Two round racks in a gripper must move equally and oppositely, and this pinion between them sees to it, turning 115° back and forth in grease. It rests on a 12 mm collar, the datum, round a fixed 7.97 mm axle; the racks, module 1 with a 20° pressure angle, have their pitch lines 20.1 mm apart and their axes 4 mm above the collar, and their teeth are 8.2 mm wide at the root. Overhead, a cover's face at 9 mm presses down with 8 N through a wave washer that works at 1 mm height, and the pocket round it is 23 mm wide. A blocked finger loads a tooth with 165 N; 2,000 a year, dropped in from above between racks already in place.

With module 1 and 20.1 mm between the pitch lines, 20 teeth give a 20 mm pitch circle and leave 0.05 mm on each side, about 0.04 mm of backlash. The tips reach 22 mm, which clears the pocket by 0.5 mm all round.

It is 8 mm wide, centred on the racks, and fills the height under the wave washer. A round rack's tooth is narrower toward its crest, about 5.8 mm at the pitch line, so I count only that: 165 / (5.8 × 1 × 0.32) = 89 MPa. C45 carries this easily. It is hardened for wear, because the same teeth meet the same gaps at every stroke.

The blank is turned and hobbed, then hardened, and the 8 mm bore and the faces are ground last, since it runs directly on the axle without a bush.

The tooth ends are chamfered 0.5 mm at the tips, so the pinion finds the racks' gaps as it is lowered.

The model, in CadQuery:

```python
"""Pinion."""

from math import acos, cos, pi, radians, sin, tan
import cadquery as cq

EDGE = 0.3                      # broken edges and small lead-ins
LEAD = 0.5                      # chamfer of the tooth ends, at the tips
MODULE, TEETH, PRESSURE_ANGLE, PINION_W = 1, 20, 20, 8
PITCH_R = MODULE * TEETH / 2
AXLE = 8


def ring_of(outline):
    """Revolves a closed (radius, z) outline about Z."""
    return cq.Workplane("XZ").polyline(outline).close().revolve(360, (0, 0), (0, 1))


alpha = radians(PRESSURE_ANGLE)
base, root, tip = PITCH_R * cos(alpha), PITCH_R - 1.25 * MODULE, PITCH_R + MODULE


def on_flank(r, side, tooth):
    """A point on a tooth's flank; side 0 is the middle of the tooth."""
    roll = acos(base / max(r, base))
    turn = pi / 2 / TEETH + tan(alpha) - alpha - tan(roll) + roll
    angle = 2 * pi * tooth / TEETH + side * turn
    return r * cos(angle), r * sin(angle)


radii = [base + (tip - base) * k / 5 for k in range(6)]
outline = cq.Workplane("XY").moveTo(*on_flank(root, -1, 0))
for tooth in range(TEETH):
    rising = [on_flank(r, -1, tooth) for r in radii]
    falling = [on_flank(r, 1, tooth) for r in reversed(radii)]
    outline = (
        outline.lineTo(*rising[0])
        .spline(rising[1:], includeCurrent=True)
        .threePointArc(on_flank(tip, 0, tooth), falling[0])
        .spline(falling[1:], includeCurrent=True)
        .lineTo(*on_flank(root, 1, tooth))
        .threePointArc(on_flank(root, 0, tooth + 0.5), on_flank(root, -1, tooth + 1))
    )

pinion = (
    outline.close().extrude(PINION_W)
    .cut(cq.Workplane("XY").circle(AXLE / 2).extrude(PINION_W))
)
pinion = pinion.edges(cq.selectors.RadiusNthSelector(0)).chamfer(EDGE)

# Chamfered tooth ends find the racks' gaps
pinion = pinion.intersect(
    ring_of([(0, 0), (tip - LEAD, 0), (tip + LEAD, 2 * LEAD), (tip + LEAD, PINION_W - 2 * LEAD),
             (tip - LEAD, PINION_W), (0, PINION_W)])
)

result = pinion
```
